A hardened steel blade, folded and opened by thumb, needs a smooth thrust face on each side. This piece sits on a 5.52 mm pivot barrel between the blade and a painted steel sheet, or between the blade and a screw head 12.4 mm across. The blade must stand 0.8 mm off the sheet. The screw's clamping sets the drag, which should stay even and not seize with grit, rain and little oil. A lock spring rises past it as near as 5.3 mm from the pivot's axis and must not touch. Each tool has two blades and so takes four of these, or 200,000 a year.

Steel on steel would gall when the oil has washed out, so the washer is phosphor bronze, which also resists the wet. At 200,000 a year it is a plain stamping from 0.8 mm strip, the spacing that the blade needs.

The outside diameter is 10 mm. That stays 0.3 mm inside the lock spring's path and gives the widest useful bearing face. The bore is 5.6 mm, 0.08 mm over the barrel, so it drops on freely but stays centred.

The face that remains is 0.785 x (10² - 5.6²) = 54 mm², which spreads the screw's clamping force. The ring is 2.2 mm wide, nearly three times its thickness, so it punches cleanly and stays flat. Both faces are alike, so it can't be fitted the wrong way round.

CAD program (CadQuery, mm):

```python
"""Blade washer."""

import cadquery as cq

WASHER_T = 0.8
WASHER_D = 10
PIVOT_HOLE = 5.6

result = (
    cq.Workplane("XY")
    .circle(WASHER_D / 2)
    .circle(PIVOT_HOLE / 2)
    .extrude(WASHER_T)
)
```
